- Hides the leads on the outside of a wrist link and holds one half of a slip ring still.
- Datum: the pitch axis and the link's outer face.
- Link: a bar 25 mm high that runs 82 mm back from the axis, with a 39 mm round hub at the axis.
- On the hub a 29 mm boss and a 22 mm nut stand 13 mm proud; leads cross over the nut.
- Slip ring: it sits in the 10.1 mm bore of the shaft that carries the nut and turns with it. Its body ends 8 mm above the datum. Its rotor lies on the axis and ends 11 mm above the datum. The last 2.5 mm have two flats, 3 mm apart.
- A lead plug 6 mm high lies on the bar, 35 mm back.
- The link has a rib with two M2 threads, 25 and 43 mm back and 2.5 mm above the datum, entered from below. The rib's underside lies 10.4 mm below the axis.
- A 28 mm disc of 1.5 mm sheet is to be glued over the hub as trim.
- The operator's hand is near; no other load. Sixty a year.

Two heights are needed, so the cover is a low bar with a round dome at one end. The bar stands 10 mm above the link and leaves 8 mm inside for the plug. The dome rises to 18.5 mm and leaves 3 mm over the nut for the leads. Its sides narrow from 39 to 37 mm, and the outer edges are rounded at about 3 and 4 mm.

I print it in nylon powder with 2 mm walls and paint it. For the slip ring two prongs, 1.8 mm thick, hang from the dome's roof and straddle the rotor's flats with 0.4 mm on each side. A close fit of 0.02 mm would be too tight: the screws alone draw the cover 0.1 mm up against the rib, and a powder print is true to only about 0.2 mm. The prongs give little, about 26 N/mm at their tips, so even that 0.1 mm would load the rotor sideways with 2 N or more. Of the 0.4 mm, the two together leave 0.1 mm free. The rotor can turn some 13° either way before it is held, which its leads take, and the prongs clear the shaft's bore by 0.8 mm.

Two countersunk M2 screws enter the link's rib from the underside, out of the operator's sight. A recess 1 mm deep and 28.3 mm across centres the trim disc.

The model, in CadQuery:

```python
"""Link cover. The pitch axis is the Y axis; the link's outer face is y = -72, and outward is -Y. The bar runs back along -X; Z is up."""

import cadquery as cq

CLEARANCE = {2: 2.4, 2.5: 2.9, 3: 3.4, 4: 4.5, 5: 5.5, 6: 6.6, 8: 9}  # ISO 273 medium
COUNTERSINK = 2.24  # ISO 10642: the head, in diameters
GAP = 0.3
FORK_PLAY = 0.4  # on each side of the rotor's flats: the screws draw the cover up 0.1, and the print is true to 0.2
WALL = 2
DISC_A = -82
PITCH_B = -62
HUB_D = 39
LINK_LUG_SCREWS = (-43, -25)
SLIP_RING = (10, 18, 5, 3)
ROTOR_FLATS = 3
HUB_CAP_D = 28
LINK_H = 25
LINK_OUT = -72
LINK_BAR_END = -82
LINK_HUB_END = -90.5
LUG_OUT = 5


def side(y):
    """Workplane with coordinates (x, z), facing -y."""
    return cq.Workplane("XZ", origin=(0, y, 0))


def hub_cover(inset):
    """A hub's dome with the bar that runs off from it."""
    hub = (
        side(LINK_OUT)
        .circle(HUB_D / 2 - inset)
        .workplane(offset=LINK_OUT - LINK_HUB_END - 1.25 * inset)
        .circle(HUB_D / 2 - 1 - inset)
        .loft(ruled=True)
        .faces("<Y")
        .edges()
        .fillet(4.2 - inset)
    )
    bar = (
        side(LINK_OUT)
        .center(DISC_A / 2, 0)
        .rect(-DISC_A - 2 * inset, LINK_H - 2 * inset)
        .extrude(LINK_OUT - LINK_BAR_END - inset)
        .edges("|Y")
        .fillet(3.2 - inset)
        .faces("<Y")
        .edges()
        .fillet(3 - inset)
    )
    return hub.union(bar)


def rotor_fork():
    """Two prongs under a hub's dome that keep the slip ring's rotor from turning."""
    z = ROTOR_FLATS / 2 + FORK_PLAY + 1.8 / 2
    roof = PITCH_B - LINK_HUB_END
    return (
        side(LINK_HUB_END + 2)
        .pushPoints([(0, -z), (0, z)])
        .rect(4, 1.8)
        .extrude(SLIP_RING[1] + 2.8 - roof)
    )


cover = hub_cover(0).cut(hub_cover(WALL)).union(rotor_fork())
cover = cover.cut(side(LINK_HUB_END).circle((HUB_CAP_D + GAP) / 2).extrude(-1))

# the lug screws enter from below
underside = cq.Workplane("YX", origin=(0, LINK_OUT - LUG_OUT / 2, -LINK_H / 2))
cover = (
    cover.copyWorkplane(underside)
    .pushPoints([(0, a) for a in LINK_LUG_SCREWS])
    .cskHole(CLEARANCE[2], COUNTERSINK * 2, 90, depth=WALL + 0.05)
)

result = cover
```
